- Closes the front of a low robot, and part of both sides, against knocks and dust.
- Datum: middle of the front face, at floor level. The deck above is 500 mm wide with 92 mm corner radii; the cover must follow it.
- The side skins begin 202.5 mm back. A 2 mm roof plate lies on the cover's upper edge, 248 mm up.
- Behind the front stands a plate, 2 mm back, with M4 threads at ±147 mm, 55 mm up. The side rails' outer faces are 494 mm apart, with M4 threads 178 mm back, 58 and 227 mm up. Once the cover is on, a slotted 1 mm strip is pushed in between skin and rail at each side seam.
- To let through: a 304 × 140 mm panel centred 168 mm up; a 312 × 12 mm lens with round ends, 85 mm up; a 22 mm signal lamp in each corner at 45°, 95 mm up.
- The lower edge stays at least 25 mm off the floor.
- 120 a year, in full view.

Front, corners and sides can be one strip wrapped round the robot, with no seam at the corners where knocks land. I use 2 mm DC01, which fills the 2 mm in front of the plate. The blank is about 821 × 218 mm, laser cut.

A 92 mm corner is too wide for a normal brake bend, so both corners are rolled. The panel and lens openings stay within the flat front, which ends at ±158 mm; the lens slot ends at ±156 mm.

The sides end 201.5 mm back and leave a 1 mm seam. They stand 1 mm clear of the rails, so the cover slides on from the front. The strips then fill that gap, so the screws don't pull the sides in. Screw holes of 5.2 mm for M4 let it be set true to its neighbours. The panel has 0.5 mm all round and the lens 0.2 mm. The lamp holes are 22.7 mm.

The lower edge is 30 mm above the floor. The roof plate is welded on, then both are powder coated together.

CAD program (CadQuery, mm):

```python
"""End cover. The origin is the robot's centre, at floor level; z is up and the front face is at y = -1020."""

import cadquery as cq

LENGTH, WIDTH, CORNER = 2040, 500, 92
SKIRT = 30
BODY_TOP = 250
NOSE, FLANK = LENGTH / 2, WIDTH / 2
SKIN, SEAM, SKIN_HOLE = 2, 1, 5.2  # the holes let each skin be set true on its M4 screws
COVER_Y = 818
SCREW_ROWS = (58, 227)
COVER_SIDE_HOLES = [(-842, z) for z in SCREW_ROWS]
COVER_END_HOLES = [(-147, 55), (147, 55)]
LIGHT_LONG = 312
LIGHT_HIGH = 12
LIGHT_Z = 85
LAMP_Z = 95
PANEL_HOLE = {22: 22.3, 16: 16.2}  # IEC 60947-5-1 mounting holes
PANEL_W, PANEL_H, PANEL_Z = 304, 140, 168
FRAME_TOP = BODY_TOP - SKIN


def front(y):
    return cq.Workplane("XZ", origin=(0, -y, 0))


def side(x):
    return cq.Workplane("YZ", origin=(x, 0, 0))


def lamp_seat(s):
    """The cutter for the lamp hole in the middle of a rounded corner; s is the side, -1 or 1."""
    return (
        cq.Workplane("XZ", origin=(0, -CORNER, 0))
        .circle(PANEL_HOLE[22] / 2 + 0.2)
        .extrude(2 * SKIN, both=True)
        .rotate((0, 0, 0), (0, 0, 1), s * 45)
        .translate((s * (FLANK - CORNER), CORNER - NOSE, LAMP_Z))
    )


back = -COVER_Y - SEAM / 2
panel = cq.Sketch().rect(PANEL_W + SEAM, PANEL_H + SEAM).vertices().fillet(3.5)

cover = (
    cq.Workplane("XY", origin=(0, -NOSE, SKIRT))
    .box(WIDTH, NOSE + back, FRAME_TOP - SKIRT, centered=(True, False, False))
    .edges("|Z and <Y")
    .fillet(CORNER)
    .faces(">Y or >Z or <Z")
    .shell(-SKIN)
)
cover = (
    cover.copyWorkplane(front(NOSE))
    .placeSketch(panel.moved(cq.Location(cq.Vector(0, PANEL_Z, 0))))
    .cutBlind(-SKIN)
)
cover = (
    cover.copyWorkplane(front(NOSE))
    .pushPoints([(0, LIGHT_Z)])
    .slot2D(LIGHT_LONG + 0.4, LIGHT_HIGH + 0.4)
    .cutBlind(-SKIN)
)
cover = cover.copyWorkplane(front(NOSE)).pushPoints(COVER_END_HOLES).hole(SKIN_HOLE, SKIN)
cover = cover.copyWorkplane(side(FLANK)).pushPoints(COVER_SIDE_HOLES).hole(SKIN_HOLE, WIDTH)
for s in (-1, 1):
    cover = cover.cut(lamp_seat(s))

result = cover
```
